A two-seat toy buggy of about 1:12 needs a steering wheel in front of the driver's seat. It is there for looks: it doesn't turn and steers nothing.

- It fits a blind hole in the dashboard, 4.5 mm in diameter and 8 mm deep, in a boss 8 mm across. Take the hole's mouth as datum.
- The hole's axis rises 25° toward the driver.
- The wheel may fill a circle of 30 mm round that axis and stand up to 15 mm out from the mouth.
- It must match the car's blue trim and survive a knock from a hand reaching into the cabin.
- Indoor use.
- One is needed a year.

Since the wheel only has to look right and stay put, rim, spokes, hub and column are one piece of PA12, printed in powder and painted blue.

The rim is a ring 26 mm across and 3.2 mm thick, stout for its scale so that a hand doesn't snap it. Three spokes, 2.8 x 2.2 mm, join it to a tapered hub. The hub narrows from 11 to 7.6 mm toward the dashboard and ends 0.2 mm short of the boss, so it hides the joint without holding the column off its seat.

The column is 4 mm thick and fills the hole's full 8 mm of depth. The 0.25 mm left all round takes paint and glue. A 0.4 mm chamfer leads it in. The rim's face stands 12.6 mm from the mouth.

The part in build123d (millimetres):

```python
"""Steering wheel. Its column points along +z; the origin is the middle of the rim, and the hole's mouth lies at z = 11."""

from build123d import *

Z = Vector(0, 0, 1)
ADD = Mode.ADD
STANDING = (Align.CENTER, Align.CENTER, Align.MIN)
WHEEL_D = 26
COLUMN_D = 4
COLUMN_L = 19


def starts(at, way):
    """A plane at a point, or at each of a list of points, that faces one way."""
    return Locations(*[Plane(Vector(point), z_dir=way) for point in (at if isinstance(at, list) else [at])])


def peg(at, way, d, length, mode=ADD):
    """Round bosses or holes that start at the points and run one way."""
    with starts(at, way):
        Cylinder(d / 2, length, align=STANDING, mode=mode)


with BuildPart() as wheel:
    Torus(WHEEL_D / 2 - 1.6, 1.6)
    with Locations((0, 0, -1)):
        Cone(5.5, 3.8, COLUMN_L - 7.2, align=STANDING)
    with PolarLocations(7.5, 3, start_angle=90):
        Box(8, 2.8, 2.2)
    peg((0, 0, 0), Z, COLUMN_D, COLUMN_L)
    chamfer(wheel.faces().sort_by(Axis.Z)[-1].edges(), 0.4)

result = wheel.part
```
